This shaft carries the free end of a positioner table. Positions count along the axis from the housing's seat on its column, positive toward the table.

- Bearing: spherical roller, 60 × 110 × 34, from −24 to 10
- Lock nut M60 × 2, 11 mm high, behind the bearing
- Housing cap: 73 mm bore, ending at 28; its screw heads reach 38 on a 172 mm circle
- Faceplate: back face at 55, 80 mm bore with 18 mm free for centring, six M12 screws on a 116 mm circle reaching 13 mm past the face
- Load: 5.4 kN across the axis, turning at up to 50°/s
- The bearing floats in its housing, not on the shaft
- Number: 40 a year

Everything here but the flange's threads is round about one axis, so it is turned in C45 in two chuckings, flange and journal from one piece.

The 60 mm journal follows from the bearing. Its shoulder at 10 steps up to 72 mm, which runs in the cap's 73 mm bore with 0.5 mm all round to keep spatter out. At the shoulder, 17 mm from the bearing's middle, the load bends the shaft with 5.4 kN × 17 mm = 92 N m, or about 4 MPa. Where the flange begins it is about 7 MPa.

The flange is 150 mm across and 15 mm thick, from 40 to 55. It clears the cap's screw heads and gives six M12 threads their 13 mm. A pilot of 79.96 mm, 12 mm long, centres the faceplate.

At the other end an M60 × 2 thread takes the lock nut, with a 57 mm relief groove, so that the nut clamps the inner ring and not the thread's run-out.

The model, in CadQuery:

```python
"""Tail spindle."""

import cadquery as cq

LEAD_IN = 0.5
SPINDLE_BOLTS = (12, 116, 6)  # m, pcd, count
TAIL_SPINDLE = [(0, -39), (30, -39), (30, -25), (28.5, -25), (28.5, -21.5), (30, -21.5), (30, 10), (36, 10), (36, 40), (75, 40), (75, 55), (39.98, 55), (39.98, 67), (0, 67)]
# (radius, z) of the square outside corners, which get a lead-in
OUTSIDE_CORNERS = [(30, -39), (30, -25), (30, -21.5), (36, 10), (75, 40), (75, 55), (39.98, 67)]


def is_outside_corner(edge):
    return edge.geomType() == "CIRCLE" and (round(edge.radius(), 3), round(edge.Center().z, 3)) in OUTSIDE_CORNERS


m, pcd, count = SPINDLE_BOLTS

result = (
    cq.Workplane("XZ")
    .polyline(TAIL_SPINDLE)
    .close()
    .revolve(360, (0, 0, 0), (0, 1, 0))
    .edges()
    .filter(is_outside_corner)
    .chamfer(LEAD_IN)
    .copyWorkplane(cq.Workplane("XY", origin=(0, 0, 55)))
    .polarArray(pcd / 2, 0, 360, count)
    .hole(m, 15)
)
```
